- Outdoor wall case for a 230 V mains car charger: IP54, V-0, safe to touch. 20,000 a year.
- Datum: centre of back; x right, y up, z out; mm.
- Wall plate: 4×10 shoulder studs at (0,92), (0,−117); 13-wide ears at x ±42.5, y 92, with M4 side screws at z 14. Case drops 3.
- Cover: 114.2×314.2, R31.1, underside z 77.5. Seal centreline 104×304, R26, pressed to 2.8. Cover bosses end at z 62, (±24,140), (±39.5,10), (±39.5,−118), for M4 screws from behind, with 8×1 bonded seals under their heads.
- Board and relay at z 10: screws (±40,−51), (±40,−6), (±40,72); (−42,−76), (18,−76).
- M25 gland and M12 vent below, z 42, x −18 and 13; M19 button right, y 44, z 47.7.
- Cable (16.5) clamped at (−18,−130,42), screws ±14.5; three 5.5 wires, pitch 7, at (−6,83,23), screws ±15.
- 100 N outward pull at y 102.5.

The brief asks for a weatherproof case that is safe to touch and hangs before it is screwed. PC-ABS V0 insulates, so the case itself needs no earth. Plain PC-ABS turns brittle in sunlight, so the case is moulded in a UV-stabilised V-0 grade, which the order names. The stabiliser slows the ageing but doesn't stop it, and the colour may still yellow over the years. Injection moulding forms the bosses, cradles and ports with the walls.

The side walls are 3 mm thick and have 3° of draft, so the deep tub releases. The 0.5 mm grooves run along the pull, and slides form the side openings.

The stud bosses are blind, with 2 mm of plastic beyond the hole, and closed boxes surround the ears. No wall fixing therefore opens the sealed space. The pull puts 100 × 219.5 / 209 = 105 N on the upper fixing line.

A 1.6 mm tongue presses the seal. The gutter outside it drains through a 3 mm hole at the bottom. Six hollow posts take the cover screws from behind. Their 3.5 mm caps stop against the cover's bosses, so screw torque doesn't set the seal's squeeze. Pads inside the ports give the nuts flat faces on the sloping wall.

The web under the three wires is only 2.4 mm thick at their height. With a flare as long as the clamp's, its bores would be just 5.2 mm across at its faces, and their square edges would bite about 0.17 mm into each side of the 5.5 mm silicone wires. The bores are therefore rounded right across the web, at a radius of 1.9 mm. They pinch the wires to 5.1 mm in the middle and open to 5.9 mm at the faces, whose edges stand about 0.2 mm clear of the wires.

The model, in CadQuery:

```python
"""Body, moulded in UV-stabilised PC-ABS V0."""

import math
import cadquery as cq

CORNER_X, CORNER_Y = 26, 126
DEPTH, WAIST_Z = 82, 60
RIM_R, WAIST_R, RIM_WALL = 34, 28, 2.3
WALL, WALL_DRAFT, DRAFT = 3, 3, 0.6
GROOVES, GROOVE_W, GROOVE_DEPTH, GROOVE_END = 314, 2, 0.5, 23
FASCIA_T = 2
COVER_T = 2.5
COVER_Z = DEPTH - FASCIA_T
INSIDE_Z = COVER_Z - COVER_T
SEAL_R = 26
SEAL_GAP = 2.8
TONGUE = 1.6
WEEP_D, WEEP_Z = 3, 75  # drains the gutter round the seal
POSTS = [(s * x, y) for x, y in ((24, 140), (39.5, 10), (39.5, -118)) for s in (-1, 1)]
POST_D = 12.6
POST_Z = 62
POST_CAP = 3.5
POST_HOLE = 4.6
BOSS_D = 6.2
PILOT_D = 2.5
ROOT_R = 0.8
RIGHT, LEFT, BELOW = (1, 0, 0), (-1, 0, 0), (0, -1, 0)
BUTTON = dict(way=RIGHT, along=44, z=47.7, thread=19, seat=23, outer=26.5, inner=23.4)
GLAND = dict(way=BELOW, along=-18, z=42, thread=25, seat=34, outer=25.8, inner=22)  # M25 x 1.5 gland hole
VENT = dict(way=BELOW, along=13, z=42, thread=12, seat=20, outer=26.3, inner=23.2)
PORTS = [BUTTON, GLAND, VENT]
PORT_PLAY = 0.25
SADDLE_Y = -130
SADDLE_SPAN = 29
SADDLE_BORE = 15.5
SADDLE_GAP = 2.5
SADDLE_SCREWS = [(GLAND["along"] + s * SADDLE_SPAN / 2, SADDLE_Y) for s in (-1, 1)]
EAR_Y, EAR_Z, RECESS_D, RECESS_R = 92, 14, 10.5, 19
EAR_R, EAR_W = 16.5, 13
EARS = [(RIGHT, EAR_Y), (LEFT, EAR_Y)]
STUDS = [(0, EAR_Y), (0, -117)]
STUD_D = 5
STUD_L = 10
HANG_HOLE = 11
HANG_DROP = (HANG_HOLE - STUD_D) / 2
EAR_PLAY = 0.45
BOARD_Z = 10
BOARD_SCREWS = [(s * 40, y) for y in (-51, -6, 72) for s in (-1, 1)]
RELAY_AT = (-12, -76)
RELAY_L = 52
RELAY_W = 35
RELAY_SPAN = 60
RELAY_SCREWS = [(RELAY_AT[0] + s * RELAY_SPAN / 2, RELAY_AT[1]) for s in (-1, 1)]
CLAMP_AT = (-6, 83)
CLAMP_Z = 23
CLAMP_SPAN = 30
CLAMP_GAP = 0.5
CLAMP_SEAT = 1
CLAMP_BORE, CLAMP_WAYS = 5.1, {"PE": -7, "L": 0, "N": 7}
CLAMP_HOLES = [(s * CLAMP_SPAN / 2, 0) for s in (-1, 1)]
CLAMP_SCREWS = [(CLAMP_AT[0] + x, CLAMP_AT[1]) for x, _ in CLAMP_HOLES]
CENTRE = [(0, 0)]


def slope(angle):
    return math.tan(math.radians(angle))


def wall_r(z):
    """Corner radius of the body's outside at that height."""
    return WAIST_R - (WAIST_Z - z) * slope(WALL_DRAFT)


def side(way, along, z):
    """Plane whose z runs out through a side wall, from the line of the corner centres."""
    origin = (way[0] * CORNER_X, along, z) if way[0] else (along, -CORNER_Y, z)
    return cq.Plane(origin, (-way[1], way[0], 0), way)


def port_plane(way, along, z, **_):
    """A port leans by the draft of the pad on which its nut bears."""
    plane = side(way, along, z)
    return cq.Plane(plane.origin, plane.xDir, plane.zDir - cq.Vector(0, 0, slope(DRAFT)))


def put(tool, places):
    """Copies of a tool at the given locations."""
    solids = tool.solids().vals()
    return cq.Workplane(obj=cq.Compound.makeCompound([s.moved(at) for at in places for s in solids]))


def cone(d, z0, z1, places=CENTRE, draft=DRAFT):
    """Round bosses or holes, d across at z0 and narrowing toward z1 (widening, if the draft is negative)."""
    length = abs(z1 - z0)
    one = cq.Solid.makeCone(d / 2, d / 2 - length * slope(draft), length, dir=cq.Vector(0, 0, z1 - z0))
    return put(cq.Workplane(obj=one), [cq.Location((x, y, z0)) for x, y in places])


def rod(d, z0, z1, places=CENTRE):
    return cq.Workplane("XY", origin=(0, 0, z0)).pushPoints(places).circle(d / 2).extrude(z1 - z0)


def boss(d, tip, foot, places, blend=ROOT_R):
    """Drafted bosses, d across at the tip and blended into the wall at their foot."""
    high = tip - foot
    r = d / 2 + (high - blend) * slope(DRAFT)
    mid = blend * (1 - math.sqrt(0.5))
    one = (
        cq.Workplane("XZ")
        .moveTo(0, 0)
        .lineTo(r + blend, 0)
        .threePointArc((r + mid, mid), (r, blend))
        .lineTo(d / 2, high)
        .lineTo(0, high)
        .close()
        .revolve(360, (0, 0), (0, 1))
    )
    return put(one, [cq.Location((x, y, foot)) for x, y in places])


def add_ribs(body, length, width, top, places, angle=0):
    """Adds drafted ribs with round ends to the floor and rounds the inside corners at their foot."""
    ribs = (
        cq.Workplane("XY", origin=(0, 0, WALL))
        .pushPoints(places)
        .slot2D(length, width, angle)
        .extrude(top - WALL, taper=DRAFT)
    )

    def at_root(edge):
        c = edge.Center()
        return abs(c.z - WALL) < 0.01 and any(math.dist((c.x, c.y), at) < length / 2 for at in places)

    return body.union(ribs).edges().filter(at_root).fillet(ROOT_R)


def rounded(width, height, r):
    return cq.Sketch().rect(width, height).vertices().fillet(r)


def outline(r):
    return rounded(2 * (CORNER_X + r), 2 * (CORNER_Y + r), r)


def round_case(section):
    """Carries a section, drawn as (corner radius, z), all round the case."""
    corner = (CORNER_X, CORNER_Y, 0)
    long_side = cq.Workplane("XZ", origin=(CORNER_X, 0, 0)).placeSketch(section).extrude(-CORNER_Y)
    bend = cq.Workplane("XZ", origin=corner).placeSketch(section).revolve(90, (0, 0), (0, 1))
    short_side = cq.Workplane("YZ", origin=corner).placeSketch(section).extrude(-CORNER_X)
    return long_side.union(bend).union(short_side).mirror("YZ", union=True).mirror("XZ", union=True)


def make_groove():
    """Cutter for one groove, at a corner centre and looking along x: deepest at the waist, running out toward the wall."""
    top = WAIST_Z - 0.4
    start = cq.Vector(wall_r(top) - GROOVE_DEPTH, 0, top)
    end = cq.Vector(wall_r(GROOVE_END) + 0.02, 0, GROOVE_END)
    triangle = cq.Wire.makePolygon(
        [
            start,
            cq.Vector(start.x + 0.55, -0.55 * GROOVE_W, top),
            cq.Vector(start.x + 0.55, 0.55 * GROOVE_W, top),
        ],
        close=True,
    )
    return cq.Workplane(obj=cq.Solid.extrudeLinear(triangle, [], end - start))


def make_ear_box():
    """Closed box behind a screw recess, and the rooms in it: a pocket for the plate's ear and a core under the recess."""
    reach = wall_r(1) - 1.5 - EAR_R
    box = (
        cq.Workplane("XY", origin=(EAR_R - 3.5, 0, 1))
        .placeSketch(rounded(12.5, EAR_W + 2 * HANG_DROP + 6.5, 2))
        .extrude(EAR_Z + 8.5, taper=DRAFT)
    )
    neck = (
        cq.Workplane("YZ", origin=(EAR_R, 0, 0))
        .moveTo(0, EAR_Z)
        .circle(RECESS_D / 2 + 2.4)
        .extrude(reach)
        .polyline([(-7.9, 1), (7.9, 1), (7.6, EAR_Z), (-7.6, EAR_Z)])
        .close()
        .extrude(reach)
    )
    # A patch of the floor, into which the box is blended
    patch = cq.Workplane("XY", origin=(EAR_R - 2, 0, WALL - 0.5)).box(20, 2 * EAR_W + 4, 1)
    root = cq.selectors.BoxSelector(
        (EAR_R - 11.5, -EAR_W - 1, WALL - 0.01), (EAR_R + 7.5, EAR_W + 1, WALL + 0.01)
    )
    box = box.union(neck).union(patch).edges(root).fillet(ROOT_R)

    pocket = (
        cq.Workplane("XY", origin=(EAR_R + EAR_PLAY - 3.75, 0, 0))
        .placeSketch(rounded(7.5, EAR_W + 2 * HANG_DROP + 1.6, 0.5))
        .extrude(EAR_Z + 7, taper=DRAFT)
    )
    core = (
        cq.Workplane("XY", origin=(RECESS_R + 1.6, 0, 0))
        .placeSketch(rounded(3.2, RECESS_D, 1))
        .extrude(EAR_Z - RECESS_D / 2 - 2.4, taper=DRAFT)
    )
    return box, pocket.union(core)


def make_recess():
    """Screw recess and its hole, along z."""
    return cone(RECESS_D, RECESS_R, WAIST_R, draft=-1).union(rod(4.5, EAR_R - 1, RECESS_R))


def make_port(thread, seat, outer, inner, **_):
    """Flat seat and hole for a threaded fitting, along z."""
    hole = cone(thread + PORT_PLAY, inner - 0.1, outer, draft=-1.2)
    return cone(seat, outer, WAIST_R + 1, draft=-3).union(hole)


def make_weep():
    return put(cone(WEEP_D, RIM_R - 4, RIM_R + 6, draft=-1.2), [cq.Location(side(BELOW, 0, WEEP_Z))])


def make_wire_ways():
    """The cradle's three bores, along y; they are rounded right across its thin web, so that the edges at its faces clear the silicone."""
    r, reach, flare = CLAMP_BORE / 2, 1.4, 0.6  # the web reaches 1.2 each way here
    way = (
        cq.Workplane("XY")
        .moveTo(0, -reach)
        .lineTo(r + flare, -reach)
        .threePointArc((r, 0), (r + flare, reach))
        .lineTo(0, reach)
        .close()
        .revolve(360, (0, 0), (0, 1))
    )
    return put(way, [cq.Location((x, 0, 0)) for x in CLAMP_WAYS.values()])


back, mouth = wall_r(0), RIM_R - RIM_WALL
tongue_z, gutter_z, cradle_z = INSIDE_Z - SEAL_GAP, WAIST_Z + 5, GLAND["z"] - SADDLE_GAP
ear_places = [
    cq.Location(side(way, along, 0).origin, cq.Vector(0, 0, 1), math.degrees(math.atan2(way[1], way[0])))
    for way, along in EARS
]
ear_box, ear_rooms = make_ear_box()

waist = cq.Face.makePlane(2 * (CORNER_Y + WAIST_R), 2 * (CORNER_X + WAIST_R))
path, grooves = waist.fillet2D(WAIST_R, waist.Vertices()).outerWire(), []
for k in range(GROOVES):
    at = path.positionAt(k / GROOVES)
    centre = cq.Vector(max(-CORNER_X, min(CORNER_X, at.x)), max(-CORNER_Y, min(CORNER_Y, at.y)), 0)
    angle = math.degrees(math.atan2(at.y - centre.y, at.x - centre.x))
    grooves.append(cq.Location(centre, cq.Vector(0, 0, 1), angle))

profile = (
    cq.Workplane("XY")
    .moveTo(15, WALL)
    .lineTo(15, 0)
    .lineTo(back, 0)
    .lineTo(WAIST_R, WAIST_Z)
    .threePointArc((RIM_R - 1.7, WAIST_Z + 9), (RIM_R - 0.2, DEPTH - 4))
    .lineTo(RIM_R, DEPTH)
    .lineTo(mouth, DEPTH)
    .lineTo(mouth - 0.2, DEPTH - 4)
    .threePointArc((mouth - 1.5, WAIST_Z + 10), (WAIST_R + 0.2, gutter_z))
    .lineTo(SEAL_R + TONGUE / 2 + 0.15, gutter_z)
    .lineTo(SEAL_R + TONGUE / 2, tongue_z)
    .lineTo(SEAL_R - TONGUE / 2, tongue_z)
    .lineTo(WAIST_R - WALL, WAIST_Z)
    .lineTo(wall_r(WALL) - WALL, WALL)
    .close()
)
section = cq.Sketch().face(profile.val())
for x, z, r in (
    (back, 0, 2.5),
    (wall_r(WALL) - WALL, WALL, 1),
    (RIM_R, DEPTH, 1.5),
    (WAIST_R, WAIST_Z, 1.2),
    (WAIST_R + 0.2, gutter_z, 0.6),
    (SEAL_R + TONGUE / 2, gutter_z, 0.6),
):
    section = section.reset().vertices(cq.NearestToPointSelector((x, z, 0))).fillet(r)
section = section.reset()

body = round_case(section).union(cq.Workplane("XY").placeSketch(outline(15)).extrude(WALL))

# Ribs under the relay, and the web of the cable cradle
relay_ribs = [(RELAY_AT[0] + s * (RELAY_L - 12) / 2, RELAY_AT[1]) for s in (-1, 1)]
body = add_ribs(body, RELAY_W - 3, 1.8, BOARD_Z, relay_ribs, 90)
body = add_ribs(body, SADDLE_SPAN, 2.8, cradle_z, [(GLAND["along"], SADDLE_Y)])

# Screw posts, each tied to the wall by a rib
for x, y in POSTS:
    way = (0, 1, 0) if y > CORNER_Y else (math.copysign(1, x), 0, 0)
    tie = (
        cq.Workplane(cq.Plane((x, y, 1), way, (0, 0, 1)))
        .moveTo(7.25, 0)
        .rect(4.5, 2.5)
        .workplane(offset=WAIST_Z - 7)
        .moveTo(8.75, 0)
        .rect(7.5, 1.3)
        .loft(ruled=True)
    )
    body = body.union(tie)
body = (
    body.union(boss(POST_D, POST_Z, WALL, POSTS))
    .cut(cone(8.6, POST_Z - POST_CAP, 0, POSTS, -DRAFT))
    .cut(rod(POST_HOLE, POST_Z - POST_CAP, POST_Z, POSTS))
)

# Bosses for board and relay
body = body.union(boss(BOSS_D, BOARD_Z, WALL, BOARD_SCREWS + RELAY_SCREWS)).cut(
    cone(PILOT_D, BOARD_Z, WALL - 0.7, BOARD_SCREWS + RELAY_SCREWS)
)

# The cradle's two bosses are cored from behind and end short of the saddle
cable = (
    cq.Workplane("XZ", origin=(GLAND["along"], SADDLE_Y, GLAND["z"]))
    .circle(SADDLE_BORE / 2)
    .extrude(2.5, both=True)
)
body = (
    body.union(boss(7.5, cradle_z, WALL, SADDLE_SCREWS, 1.2))
    .cut(cone(3, cradle_z, cradle_z - 14, SADDLE_SCREWS))
    .cut(cone(4.4, 0, cradle_z - 16.5, SADDLE_SCREWS))
    .cut(cable)
)

# A second cradle takes the socket's wires; their clamp is screwed home on its bosses, which are cored too
body = add_ribs(body, CLAMP_SPAN, 2.8, CLAMP_Z - CLAMP_GAP, [CLAMP_AT])
body = (
    body.union(boss(BOSS_D, CLAMP_Z + CLAMP_SEAT, WALL, CLAMP_SCREWS, 1))
    .cut(cone(PILOT_D, CLAMP_Z + CLAMP_SEAT, CLAMP_Z - 7.5, CLAMP_SCREWS))
    .cut(cone(3.4, 0, CLAMP_Z - 10, CLAMP_SCREWS))
    .cut(make_wire_ways().translate((*CLAMP_AT, CLAMP_Z)))
)

# Blind bosses for the hanging studs, and pockets for the wall plate's ears
body = (
    body.union(boss(8.4, STUD_L + 3, WALL, STUDS))
    .cut(cone(3.4, 0, STUD_L + 1, STUDS))
    .union(put(ear_box, ear_places))
    .cut(put(ear_rooms, ear_places))
    .cut(put(make_recess(), [cq.Location(side(way, along, EAR_Z)) for way, along in EARS]))
)

# Flat pads inside the ports
inside = (
    cq.Workplane("XY", origin=(0, 0, 1))
    .placeSketch(outline(wall_r(1) - 1.5))
    .extrude(WAIST_Z + 2, taper=-WALL_DRAFT)
)
for port in PORTS:
    r, foot = port["seat"] / 2 + 1, WAIST_Z - (WAIST_R - WALL - port["inner"]) / slope(WALL_DRAFT) - port["z"] - 7
    plane = port_plane(**port)
    pad = (
        cq.Workplane(plane)
        .workplane(offset=port["inner"])
        .moveTo(-r, 0)
        .threePointArc((0, r), (r, 0))
        .lineTo(r + 0.5, foot)
        .lineTo(-r - 0.5, foot)
        .close()
        .extrude(4)
        .intersect(inside)
    )
    body = body.union(pad).cut(put(make_port(**port), [cq.Location(plane)]))

body = body.cut(make_weep()).cut(put(make_groove(), grooves))

result = body
```
